Ten times a year we need a rear cover for a small camera case on a field robot. It closes the case and keeps the circuit board in place.

Datum: the lens axis and the case's rear rim. Places are given as (x, y), with x to the right as seen from in front of the lens, and y up.

- The case is 30 mm wide from 16.5 mm above the axis to 12 below, then tapers to 11.2 mm wide at 21 below. Its pocket is 25.8 x 24.8 mm, centred 2.5 mm above the axis.
- The board's rear face lies 3.5 mm inside the rim. It may be touched round its holes at (-10.5, 12.5) and (10.5, 0). A connector, 2.5 mm high, covers its lowest 5 mm.
- A flat cable, 16 mm wide, comes out 11.2 mm below the axis.
- The case has a 1.7 mm pilot hole 15.5 mm below the axis, 7 mm deep, for a 2.2 x 6.5 mm tapping screw.
- The case can lean back by 10 degrees, until its lower rear edge meets a stop. The cover must not touch that stop.

The board weighs 3 g, so only shaking loads the cover. Splashes can reach it. It must come off with one screwdriver.

One screw near the bottom is all the case offers, so something else has to stop the cover from turning. A raised pad, 25.4 x 24.4 mm and 0.8 mm high, enters the pocket with 0.2 mm of play on each side and does that. It ends 0.2 mm short of the connector.

Two 4 mm posts reach 3.5 mm in and meet the board round its holes. They stay clear of the connector and keep the board from backing out. The upper post is 30 mm from the screw, so it limits the board's play more than it clamps. That is enough for 3 g.

The plate is 1.5 mm thick and follows the case's outline, but ends 2 mm short of its lower edge, to stay clear of the tilt stop. An 18 x 2.5 mm slot just below the pad passes the cable. Left open round the thin cable, it would let splashes through to the connector. So once the cable is through, a strip of self-adhesive closed-cell foam, 18 mm long and 1.5 mm square, is stuck to each long edge of the slot. Together the strips are 3 mm thick in a slot of 2.5 mm, so they press on the cable and close on each other beyond its edges. They stay in the cover when it comes off.

It is printed in PETG with its flat outer face down, so the posts grow upward and need no support.

The model, in build123d:

```python
"""Camera back. The origin is on the lens axis, in the board's front face; y points up and z the way the lens looks. The case's rear rim lies at z = -4.5."""

from build123d import *

CUT = Mode.SUBTRACT
CLEAR = {2: 2.4, 3: 3.4, 4: 4.5, 5: 5.5, 6: 6.6, 8: 9}  # clearance holes, ISO 273 medium
camera_w = 25
camera_h = 24
camera_t = 1
camera_y = 2.5
camera_holes, ribbon_w = ((-10.5, 12.5), (10.5, 0)), 16  # of the 21 x 12.5 pattern, whose lower pair is in line with the lens
ribbon_fold = (-11.2, 2.5)
case_w, case_top, case_shoulder, case_chin, case_back, back_t, back_screw = 30, 16.5, -12, -21, -4.5, 1.5, (0, -15.5)
prong_t = 3
prong_gap = 0.1


def discs(d, z=0, at=((0, 0),), plane=Plane.XY):
    with BuildSketch(plane.offset(z)) as s:
        with Locations(*at):
            Circle(d / 2)
    return s.sketch


def pads(w, l, z=0, at=((0, 0),), r=0, plane=Plane.XY):
    with BuildSketch(plane.offset(z)) as s:
        with Locations(*at):
            RectangleRounded(w, l, r) if r else Rectangle(w, l)
    return s.sketch


def mirrored(points):
    """The right half of an outline, and its mirror image."""
    return [*points, *((-x, y) for x, y in reversed(points) if x)]


def shield(z, chin):
    with BuildSketch(Plane.XY.offset(z)) as s:
        Polygon(*mirrored([(1.5 * prong_t + prong_gap + 1, chin), (case_w / 2, case_shoulder), (case_w / 2, case_top)]), align=None)
        fillet(s.vertices().filter_by_position(Axis.Y, case_shoulder, case_top), 3)
    return s.sketch


with BuildPart() as p:
    extrude(shield(case_back, case_chin + 2), amount=-back_t)
    extrude(pads(camera_w + 0.4, camera_h + 0.4, case_back, [(0, camera_y)], 2), amount=0.8)
    extrude(discs(4, case_back, camera_holes), amount=-case_back - camera_t)
    extrude(pads(ribbon_w + 2, ribbon_fold[1], case_back, [(0, ribbon_fold[0])]), amount=-back_t, mode=CUT)  # two foam strips close it round the cable
    extrude(discs(CLEAR[2], case_back, [back_screw]), amount=-back_t, mode=CUT)

result = p.part
```
